- The gripping surface of a robot's finger; two of them hold a part between them by friction alone.
- Seat: a flat aluminium plate, 25 mm wide and 38 mm high. Its lower corners are rounded to 9 mm, its upper ones to 2 mm. Two M3 screws end flush in its face, so nothing can be fastened through it.
- Grip: up to 120 N, square to the plate.
- Held parts weigh up to 6 kg and may be oily, sharp-edged metal. A friction of 0.5 is assumed.
- The part should not sag noticeably in the grip.
- Users replace it when worn.
- 3,000 a year, plus spares.

Friction and oil settle the material: NBR grips metal and withstands oil. Whether it keeps a friction of 0.5 on oily parts is still to be tested.

The pad covers the whole plate, so no metal edge can touch the part. That gives about 910 mm² and a pressure of 120 / 910 = 0.13 MPa. It is a plain flat piece, cut on a steel-rule die and glued on with a contact adhesive that withstands oil. To replace it, users peel off the old pad and clean the plate of glue and oil before they stick on the new one.

It is 2 mm thick. Half of a 6 kg part pulls each pad down with 29 N. At a shear modulus near 1 MPa, the sag is 29 / 910 × 2 = 0.06 mm. A thicker pad would sag in proportion.

CAD program (CadQuery, mm):

```python
"""Finger pad."""

import cadquery as cq

TIP_TOP = -10
TIP_END = -48
TIP_WIDTH = 25
TIP_PAD = 2

thickness = TIP_PAD

result = (
    cq.Workplane("XY")
    .box(TIP_WIDTH, TIP_TOP - TIP_END, thickness, centered=(True, True, False))
    .translate((0, (TIP_TOP + TIP_END) / 2, 0))
    .edges("|Z and <Y")
    .fillet(9)
    .edges("|Z and >Y")
    .fillet(2)
)
```
